- Spring contact at each end of an AA cell in a toy; the same piece serves both ends.
- Datum: the deck's top, z = 0, and the battery holder's outer end; mm.
- End wall to hang on: 1.5 thick, 15 high, 8 wide above z = 12.5 and 18 wide below, its outer face 0.15 in from the holder's end. The two walls' inner faces are 53.7 apart.
- Cell axis at z = 8.4; cells are 49.2 to 50.5 long. Press each with about 1.5 to 3 N.
- Fixing: a 2.6 tapping screw, 5 outside the holder's end, through a clearance hole in the deck into the hull's boss under it.
- A lead with a 0.2 mm² core is twisted on by hand, outside the wall. It may come from either side.
- 0.66 A running, 2.1 A stalled. Damp air.
- 40,000 a year.

The piece must conduct, spring and resist damp, so it is nickel-plated phosphor bronze strip, 0.3 mm thick and 5.6 mm wide. Stamping and bending suit 40,000 a year.

It is a hairpin over the end wall. The outer leg runs down to a foot with a 2.8 mm screw hole, so the screw and not the spring takes the pull of the lead. The inner leg leans 20° toward the cell when free, about 12° with one fitted, and turns back at its end, so a cell slides in from above without catching.

Free, the two leaves stand 48 mm apart. A cell of 49.2 mm presses each back 0.6 mm, and one of 50.5 mm presses it 1.25 mm. The resulting 1.5 to 3 N is an estimate to be measured.

Bent only to the 12° at which a cell holds them, the two leaves would stand 50.0 mm apart and leave a cell of 49.2 mm loose by 0.8 mm. So the program draws the leaf free, with a bend of 20° at its top. The one near its lower end is 24°, which turns the end back 4° when free and about 12° with a cell fitted.

An ear with a 1.1 mm eye stands out on each side of the outer leg, so one piece serves both ends whichever side the lead comes from.

The part in build123d (millimetres):

```python
"""Cell contact. A hairpin over the holder's end wall, screwed down by its foot; its inner leg is the spring, and the lead goes to an ear.
The leaf is drawn free, at 20 degrees; a cell presses it back to about 12.
x points up, from 0.9 above the deck's top; z points to the cell, from the strip's outer face, 0.3 outside the holder's end.
DECK_Z and HOLDER_END_Z are heights over a level 21 below the deck's top."""

from build123d import *

WALL = 1.5
CLEAR = 2.8
DECK_Z = 21
HOLDER_END_Z = 36
STRIP_T, STRIP_W, STRIP_R, STRIP_EAR, STRIP_SCREW = 0.3, 5.6, 0.6, 5.6, 5
STRIP_EAR_W, STRIP_EYE = 2.4, 1.1
STRIP_LEAF = 7.2
STRIP_SLOPE, STRIP_TURN = 20, 24  # degrees, free: the leaf's lean, and the bend that turns its end back; the two leaves are 48 apart


def polar(r, degrees):
    return Vector(r, 0).rotate(Axis.Z, degrees)


def strip(legs, t, r):
    """The side view of a bent strip that starts along +x with its underside on y = 0. legs: (straight length, then degrees up)."""
    at, heading, lower, upper = Vector(0, 0), 0.0, [], []
    for length, bend in legs:
        up, end = polar(1, heading + 90), at + polar(length, heading)
        lower.append(Edge.make_line(at, end))
        upper.append(Edge.make_line(at + up * t, end + up * t))
        at = end
        if bend:
            centre = at + up * (t + r if bend > 0 else -r)
            arcs = [[centre + (at + up * h - centre).rotate(Axis.Z, bend * k / 2) for k in range(3)] for h in (0, t)]
            lower.append(Edge.make_three_point_arc(*arcs[0]))
            upper.append(Edge.make_three_point_arc(*arcs[1]))
            at, heading = arcs[0][-1], heading + bend
    ends = [Edge.make_line((0, 0), (0, t)), Edge.make_line(at, at + polar(t, heading + 90))]
    return Plane.XZ * Face(Wire(lower + upper + ends))


def bent(legs, t, r, y0, y1, x=0.0):
    """The strip as a solid from y0 to y1, starting at x."""
    return Solid.extrude(Pos(x, y0, 0) * strip(legs, t, r), (0, y1 - y0, 0))


STRIP_FOOT_Z = DECK_Z + STRIP_T + STRIP_R
STRIP_BACK = HOLDER_END_Z + 0.1 - STRIP_R - STRIP_FOOT_Z
STRIP_LEGS = [(STRIP_BACK, 90), (WALL + 0.15 - 2 * STRIP_R, 90), (0.4, -STRIP_SLOPE), (STRIP_LEAF, STRIP_TURN), (1.6, 0)]
STRIP_FOOT = [(1, -90), (STRIP_SCREW + STRIP_W / 2 - STRIP_T - STRIP_R, 0)]
STRIP_EAR_AT = STRIP_BACK - 1.6

with BuildPart() as contact:
    add(bent(STRIP_LEGS, STRIP_T, STRIP_R, -STRIP_W / 2, STRIP_W / 2))
    add(Rot(0, 0, 180) * bent(STRIP_FOOT, STRIP_T, STRIP_R, -STRIP_W / 2, STRIP_W / 2, -1))
    with BuildSketch():
        with Locations((STRIP_EAR_AT, 0)):
            SlotCenterToCenter(2 * STRIP_EAR, STRIP_EAR_W, rotation=90)
        with Locations((STRIP_EAR_AT, STRIP_EAR), (STRIP_EAR_AT, -STRIP_EAR)):
            Circle(STRIP_EYE / 2, mode=Mode.SUBTRACT)
    extrude(amount=STRIP_T)
    with Locations(Location((0, 0, STRIP_T - STRIP_SCREW), (0, 90, 0))):
        Cylinder(CLEAR / 2, 4, mode=Mode.SUBTRACT)

result = contact.part
```
